A forearm swings on an upright elbow axis and must end its swing on this fixed part, both ways. Heights count from the arm's fork pin, radii from the elbow axis. The part stands across two joined steel plates whose tops are level at 52 mm. A bearing housing of 45 mm radius lies inside it, a turning guard tube of 73.3 mm inner radius outside, and a turning flange passes over at 71 mm. It carries two polyurethane pads, 22 x 14 mm and 14 mm thick, each on an M4 screw at radius 57.5 and height 62.5 mm. Their outer faces must lie 21.5 mm each side of the radial line. A push on the handles lands on one pad with 2.8 kN. Forty a year.

The pads fix the thickness: with their faces 43 mm apart and 14 mm each, 15 mm of steel is left between them. I cut a small block from 15 mm S355 by laser, 22 mm long like the pads and 17.5 mm high, and weld it to the plates below. The pads reach down to 55.5 mm, which leaves the welds along the 22 mm sides only 3.5 mm of height, too little for a sound fillet on plate this thick. So both lower edges there have 3 mm bevels, ground after cutting, for the welds to fill, and the beads are kept under 3.5 mm.

It sits from 46.5 to 68.5 mm radius, 1.5 mm off the housing. Its top at 69.5 mm leaves 1.5 mm under the turning flange.

The push acts 10.5 mm above the weld, so the foot bends with 29 N m. On a solid 22 x 15 mm that would be 35 MPa, but only the two 3 mm deep welds hold the foot, and they carry 45 MPa. A hard swing brings more, and that is to be tested.

One M4 thread runs right through and serves both pads. Their screws go in 6 mm from each side and don't meet.

The model, in CadQuery:

```python
"""Elbow stop. y is the height over the fork pin, x runs along the radial line with its zero at radius 57.5, and z is the thickness."""

import cadquery as cq

FORK_TOP = 52
ELBOW_STOP_L = 22
ELBOW_STOP_T = 15
ELBOW_STOP_TOP = 69.5
ELBOW_BUFFER = 14

result = (  # it carries a buffer on each side
    cq.Workplane("XY", origin=(0, FORK_TOP, 0))
    .box(ELBOW_STOP_L, ELBOW_STOP_TOP - FORK_TOP, ELBOW_STOP_T, centered=(True, False, False))
    .faces(">Z")
    .workplane(origin=(0, ELBOW_STOP_TOP - ELBOW_BUFFER / 2, 0))
    .hole(4)
    .faces("<Y")
    .edges("|X")
    .chamfer(3)  # weld bevels, so that the beads stay below the buffers
)
```
